Three of these cranks carry a shaking plate and stop it from turning while a fourth, driven crank moves it round a circle of 1.5 mm radius, at up to 1,800 rpm. All four throws must match, or the plate binds.

Datum is the top face of the lower bearing, on its axis. Both bearings are 608: bore 8 mm, width 7, inner ring 12.5 across. The upper one's underside lies 34.1 mm up, with its axis 1.5 mm aside. Both inner rings have to be clamped; 3.5 mm is free above the upper one.

A circlip lies over the lower bearing, from 1.6 to 2.6 mm up, and reaches in to 7.7 mm from the axis. The plate's underside is at 32.6 mm, with a 19 mm hole round the upper axis.

Along its axis the crank takes an estimated 50 N, up or down. We build 2,000 instruments a year, so 6,000 cranks.

Equal throw matters more than strength here: 50 N on the 38 mm² of a drilled 8 mm pin is 1.3 MPa. The crank is turned from C45, and its pin is turned 1.5 mm off centre in the same jaws as the driven crank's, so the throws agree.

Both ends are 8 mm across and 6.7 long, 0.3 mm shorter than the bearing. A washer under an M4 screw therefore clamps the ring and not the crank's end.

The lower shoulder is 11 mm across, so it touches only the inner ring. It is 3.5 mm high, so the 14 mm body begins 0.9 mm above the circlip.

At the top the body reaches 7 + 1.5 = 8.5 mm from the pin's axis, under the bearing's outer ring. A step of 10.5 mm across and 1 mm high holds it clear. That step ends 1.5 + 5.25 = 6.75 mm from the body's axis, so it still stands wholly on the body.

The model, in FreeCAD:

```python
"""Idler crank."""

import FreeCAD as App
import Part
from FreeCAD import Vector

THROW = 1.5
BEARING_BORE = 8
BEARING_W = 7
SEAT_DEPTH = 10
WAVE_H = 1.6
CRANK_D, SLIP, SHOULDER_D, SHOULDER_H, PIN_SHOULDER_D, PIN_STEP = 14, 0.02, 11, 3.5, 10.5, 1
END_GAP = 0.3
END_THREAD = 8
END_CHAMFER = 0.4
IDLER_TOP = 37
IDLER_Z = IDLER_TOP - SEAT_DEPTH + BEARING_W - WAVE_H
PLATE_Z = 65
PLATE_LEDGE = 1.5
PIN_Z = PLATE_Z + PLATE_LEDGE
IDLER_PIN = (BEARING_BORE, PIN_Z, BEARING_W - END_GAP, END_THREAD)  # diameter, shoulder, length, depth of thread
TAP_DRILL, RUN_OUT = {3: 2.5, 4: 3.3}, 2.5


def tapped(part, d, depth, start, direction):
    part = part.cut(Part.makeCylinder(d / 2, depth, start, direction))
    return part.cut(Part.makeCylinder(TAP_DRILL[d] / 2, depth + RUN_OUT, start, direction))


def crank(shoulder_z, span, pin_d, pin_z, pin, pin_thread):
    """Its lower shoulder lies on z = 0; the pin stands THROW toward +y."""
    journal, top = span - END_GAP, pin_z - shoulder_z
    steps = []
    for y, d, low, high in ((0, BEARING_BORE, -journal, 0), (0, SHOULDER_D, 0, SHOULDER_H), (0, CRANK_D - SLIP, SHOULDER_H, top - PIN_STEP),
                            (THROW, PIN_SHOULDER_D, top - PIN_STEP, top), (THROW, pin_d, top, top + pin)):
        steps.append(Part.makeCylinder(d / 2, high - low, Vector(0, y, low)))
    part = steps[0].multiFuse(steps[1:]).removeSplitter()
    circles = [e for e in part.Edges if isinstance(e.Curve, Part.Circle)]
    ends = sorted(circles, key=lambda e: e.CenterOfMass.z)
    part = part.makeChamfer(END_CHAMFER, [ends[0], ends[-1]])
    part = tapped(part, 4, END_THREAD, Vector(0, 0, -journal), Vector(0, 0, 1))
    part = tapped(part, 4, pin_thread, Vector(0, THROW, top + pin), Vector(0, 0, -1))
    return part


result = crank(IDLER_Z, BEARING_W, *IDLER_PIN)
Part.show(result)
```
